Between the shoulders of a robot's housing, a loose tray covers the lift motor. It rests on one support at each side and comes off for service.

Datum: the tray's underside, the housing's upright side wall, and the tray's screw.

- The tray is 2 mm sheet, under 1 kg, and reaches to 1 mm from the wall. Someone may lean on it with 150 N per side.
- Its M5 × 8 screw goes in from above, 10 mm from the wall. Nobody can hold a nut.
- The housing's front wall is 26 mm ahead of the screw.
- The mast's foot plate begins 100 mm behind the screw and comes within 7 mm of the side wall. It must lift straight out past the support.
- The lift motor stays 40 mm away from the wall.
- 400 a year.

The tray only needs a level strip to lie on and one thread to hold it. A flat bar shape does both: 20 mm wide, 110 mm long, laser cut from 6 mm S235 and welded to the wall along one long edge.

Its length is set by what moves past. It ends 95 mm behind the screw, 5 mm short of the mast's foot plate, so the mast can be lifted out with the ledges in place. In front it stops 15 mm ahead of the screw and 11 mm from the front wall.

The screw's hole is in the middle of the width and threaded M5. Through the 2 mm tray, an 8 mm screw uses the full 6 mm.

A tray that is leaned on sags and bears on the ledge's free edge, so a hand's 150 N acts 20 mm from the wall. It bends the ledge by 3 N·m, about 4.5 MPa. The ledge also leaves 20 mm to the motor.

The part in build123d (millimetres):

```python
"""Tray ledge: z = 0 is the tray's underside; y runs to the rear, with the screw at y = -40; the wall is at x = 10 for the left ledge and x = -10 for the right."""

from build123d import *

PLATE = 6
WALL = 2
LEDGE_HOLE = Pos(0, -40, WALL)


def upright(sketch):
    face = sketch.face()
    return Sketch([face if face.normal_at().Z > 0 else -face])


def outline(*corners, r=0):
    """A polygon with its corners rounded by r."""
    with BuildSketch() as shape:
        Polygon(*corners, align=None)
        if r:
            fillet(shape.vertices(), r)
    return upright(shape.sketch)


def span(x0, x1, y0, y1, r=0):
    return outline((x0, y0), (x1, y0), (x1, y1), (x0, y1), r=r)


def holes(d, depth, *places):
    """Holes that reach depth to both sides of each place."""
    with Locations(*places):
        Hole(d / 2, depth)


with BuildPart() as ledge:
    extrude(span(-10, 10, -55, 55), -PLATE)
    holes(5, 10, LEDGE_HOLE)

result = ledge.part
```
